Shaft for an outrunner motor that drives a drone's propeller. All heights are from the motor's mounting face, forward positive.

- Two 6900 bearings (10 × 22 × 6) sit at 8 to 14 and 42 to 48, with spacers on their inner rings from 14 to 42 and from 48 to 50.
- The bell that carries the magnets has a 10 mm bore from 50 to 66. You may counterbore its front.
- The propeller's hub, bored 10, lies at 66 to 78, and a 2 mm clamp plate on top of it.

The propeller is screwed to the bell, so motor torque doesn't pass through the shaft. The shaft holds the bell true and carries 160 N of forward pull to the rear bearing. When the aircraft pitches over, the rotor tilts it with about 4 N m. Bell and shaft must come apart for a bearing change. Four per aircraft, 48 a year.

With no torque to carry, the shaft is a clamp bolt and a pilot. A 15 mm collar sits in a counterbore in the bell's front, and an M4 screw in the tail, with a wide washer under its head, pulls against it. Between them bell, spacers and inner rings are drawn into one stiff stack, and the propeller's pull goes from collar to rear bearing. The tail ends at 8.5 mm, half a millimetre inside the rear ring, so the washer clamps the ring and not the shaft's end.

I turn it from 303 stainless, which cuts cleanly and needs no plating against damp. Bearing seats and bell seat are one diameter, 9.99 mm, turned in one set-up so that the rotor runs true. The propeller's pilot is 9.96 mm, for an easy fit.

A 6.5 mm bore, 48 mm deep from the front, saves about 13 g. At the front bearing 4 N m then gives about 50 MPa, which is low.

The part in build123d (millimetres):

```python
"""Shaft. The screw in its tail draws inner rings, spacers and bell tight against the collar."""

from build123d import *

PROP_Z = 66
PROP_HUB_T = 12
PROP_PLATE_T = 2
SHAFT_D = 10
BEARING_Z = (8, 42)
COLLAR = (15, 3)
PITCH = {3: 0.5, 4: 0.7}


def rod(at, way, d, start, end):
    """A cylinder on the line through at, from start to end along way."""
    way = Vector(way).normalized()
    return Solid.make_cylinder(d / 2, end - start, Plane(Vector(at) + way * start, z_dir=way))


def turned(profile):
    """A piece of revolution about z, from the (radius, z) corners of its half section."""
    with BuildPart() as piece:
        with BuildSketch(Plane.XZ):
            Polygon(*profile, align=None)
        revolve(axis=Axis.Z)
    return piece.part


def tapped(at, way, d, thread, hole):
    """What a blind tapped hole takes away: the thread, and the tap drill's hole beyond it."""
    return rod(at, way, d, 0, thread).fuse(rod(at, way, d - PITCH[d], 0, hole))


SHAFT_Z = (BEARING_Z[0] + 0.5, PROP_Z + PROP_HUB_T + PROP_PLATE_T)
SHAFT_SEAT_R = SHAFT_D / 2 - 0.005  # g6
SHAFT = [(SHAFT_SEAT_R - 0.5, SHAFT_Z[0]), (SHAFT_SEAT_R, SHAFT_Z[0] + 0.5), (SHAFT_SEAT_R, PROP_Z - COLLAR[1]), (COLLAR[0] / 2, PROP_Z - COLLAR[1]), (COLLAR[0] / 2, PROP_Z - 0.2),
         (SHAFT_D / 2 - 0.02, PROP_Z - 0.2), (SHAFT_D / 2 - 0.02, SHAFT_Z[1] - 0.5), (SHAFT_D / 2 - 0.52, SHAFT_Z[1])]
SHAFT_THREAD, SHAFT_HOLE, SHAFT_BORE = 10, 13, (6.5, 48)

with BuildPart() as shaft:
    add(turned([(0, SHAFT_Z[0]), *SHAFT, (0, SHAFT_Z[1])]))
    add(tapped((0, 0, SHAFT_Z[0]), (0, 0, 1), 4, SHAFT_THREAD, SHAFT_HOLE), mode=Mode.SUBTRACT)
    with Locations((0, 0, SHAFT_Z[1])):
        Hole(SHAFT_BORE[0] / 2, SHAFT_BORE[1])

result = shaft.part
```
